We need a lid over the truck's battery bay. Datum: centreline, front face of the front wall, top of the walls; x to the rear, y to the far side.

- Two cross walls, 780.3 mm wide, outer faces at x 0 and 268, upper corners rounded at 20 mm.
- Side plates, 796.2 mm over their outsides, with M6 threads at x 6 and 257, 63 mm down. The side doors begin 88 mm down.
- Battery connector, lying on the lid: fixed half held by M4 screws at x 50 and 154, y -82. The battery's loose half, 84 × 78 mm in section, must drop through at x 102, y -298.
- Two 15 mm cables pass down at x 102, y 105.
- A clear screen, 610 mm wide, hangs 5 mm above the walls, front face at x 265. The lid must lift off past it.
- The hood ahead ends at x -8, and the mast's covers behind begin at x 270. Both rise above the lid.

People lean on it (200 N). Indoor, washed. 200 a year.

The walls support the lid across its whole width, so thin sheet will do: 1.9 mm DC01, laser-cut flat, rolled over at both sides and powder-coated. Clear of the openings, a 200 N push between the walls, 252 mm apart, bends a strip as wide as the span with about 83 MPa.

It is a shallow U. The 20 mm inside radius matches the corners of the walls, but lies 8 mm further out on each side, and the sides lap the side plates down to 2 mm above the doors. Two screws on each side hold it.

The opening for the loose connector half is 110 × 100 mm, which leaves 9 mm or more all round inside its edge trim. The cables get a 40 mm hole for a grommet. Sheet this thin can't hold an M4 thread, so the connector's two holes take self-clinching nuts. The rear edge is cut back by 5 mm over 620 mm, so the lid rises past the screen.

CAD program (build123d, mm):

```python
"""Battery lid, drawn in the truck's frame: the brief's datum lies at x 218, y 0, z 883.1."""

import math
from build123d import *

T2 = 1.9
SIDES = (-1, 1)
CLEAR = {3: 3.4, 4: 4.5, 5: 5.5, 6: 6.6, 8: 9, 10: 11, 12: 13.5, 16: 17.5}
CLINCH_HOLE = {4: 5.4, 5: 6.4, 6: 8.7}  # for self-clinching nuts
HALF = 400
BAY_TOP = 885
DOOR_X, DOOR_Z = (212, 487), (76, 795)
LID_SCREWS = [(x, 820) for x in (224, 475)]
LID_R = 20
PLUG_AT = (320, -130)
PLUG_SCREWS = [(PLUG_AT[0] + dx, PLUG_AT[1] + 48) for dx in (-52, 52)]
LID_WAY_AT, LID_WAY = (PLUG_AT[0], -298), (110, 100)  # the battery's half of the plug drops through, and leaves with the battery
LID_GROMMET_AT, LID_GROMMET_D = (PLUG_AT[0], 105), 40
TIE_X = 490
PANE_HALF = 305
PANE_THICK = 5
PANE_X = TIE_X - T2 - PANE_THICK


def aim(point, way, x=None):
    """A place at the point whose z points the given way."""
    return Plane(origin=point, z_dir=way, x_dir=x).location


def spots(points, z=0, frame=Pos()):
    return [frame * Pos(x, y, z) for x, y in points]


def on_side(side, x, y, z):
    """On a face that looks sideways, with the place's x along the truck's."""
    return aim((x, side * y, z), (0, side, 0), (1, 0, 0))


CUT = Mode.SUBTRACT


def rounded(corners):
    """A polygon's face; a corner given as (x, y, r) has that radius."""
    points, ends = [Vector(*c[:2]) for c in corners], []
    for k, (corner, p) in enumerate(zip(corners, points)):
        r = corner[2] if len(corner) > 2 else 0
        a, b = (points[k - 1] - p).normalized(), (points[(k + 1) % len(points)] - p).normalized()
        half = math.radians(a.get_angle(b)) / 2
        ends.append((p + a * (r / math.tan(half)), p + (a + b).normalized() * (r / math.sin(half) - r), p + b * (r / math.tan(half))) if r else (p, None, p))
    edges = []
    for (start, middle, end), following in zip(ends, ends[1:] + ends[:1]):
        if middle is not None:
            edges.append(Edge.make_three_point_arc(start, middle, end))
        if (following[0] - end).length > 1e-6:
            edges.append(Edge.make_line(end, following[0]))
    face = Face(Wire(edges))
    return face if face.normal_at().Z > 0 else -face


def outline(*corners, mode=Mode.ADD):
    add(rounded(corners), mode=mode)


def oblong(x0, x1, y0, y1, r=0, mode=Mode.ADD):
    outline((x0, y0, r), (x1, y0, r), (x1, y1, r), (x0, y1, r), mode=mode)


def beside(points, distance):
    """The line that runs at that distance to the right of the points."""
    ways = [(Vector(*b[:2]) - Vector(*a[:2])).normalized() for a, b in zip(points, points[1:])]
    rights = [Vector(w.Y, -w.X) for w in ways]
    mitres = [(a + b) / (1 + a.dot(b)) for a, b in zip(rights[:1] + rights, rights + rights[-1:])]
    return [(p[0] + m.X * distance, p[1] + m.Y * distance) for p, m in zip(points, mitres)]


def strip(points, thick, radius):
    """The section of a bent sheet that lies to the right of the points; radius is inside each bend."""
    left, right = [list(p) for p in points], [list(p) for p in beside(points, thick)]
    for k in range(1, len(points) - 1):
        a, b, c = (Vector(*p) for p in points[k - 1:k + 2])
        turns_right = (b - a).cross(c - b).Z < 0
        left[k].append(radius + thick * turns_right)
        right[k].append(radius + thick * (not turns_right))
    outline(*left, *right[::-1])


def drill(places, diameter, depth):
    """Holes through a wall, from each place toward its -z."""
    with Locations(*[p * Pos(0, 0, -depth / 2) for p in places]):
        Cylinder(diameter / 2, depth + 1, mode=CUT)


with BuildPart() as lid:
    with BuildSketch(Plane.YZ.offset(DOOR_X[0])):
        strip([(-HALF, DOOR_Z[1] + 2), (-HALF, BAY_TOP), (HALF, BAY_TOP), (HALF, DOOR_Z[1] + 2)], T2, LID_R)
    extrude(amount=DOOR_X[1] - DOOR_X[0])
    drill([on_side(s, x, HALF, z) for s in SIDES for x, z in LID_SCREWS], CLEAR[6], T2)
    with BuildSketch(Plane.XY.offset(BAY_TOP)):
        with Locations(LID_WAY_AT):
            RectangleRounded(*LID_WAY, 15)
        with Locations(LID_GROMMET_AT):
            Circle(LID_GROMMET_D / 2)
        oblong(PANE_X - 1, DOOR_X[1], -PANE_HALF - 5, PANE_HALF + 5)  # so it lifts past the clear screen
    extrude(amount=-T2, mode=CUT)
    drill(spots(PLUG_SCREWS, BAY_TOP), CLINCH_HOLE[4], T2)

result = lid.part
```
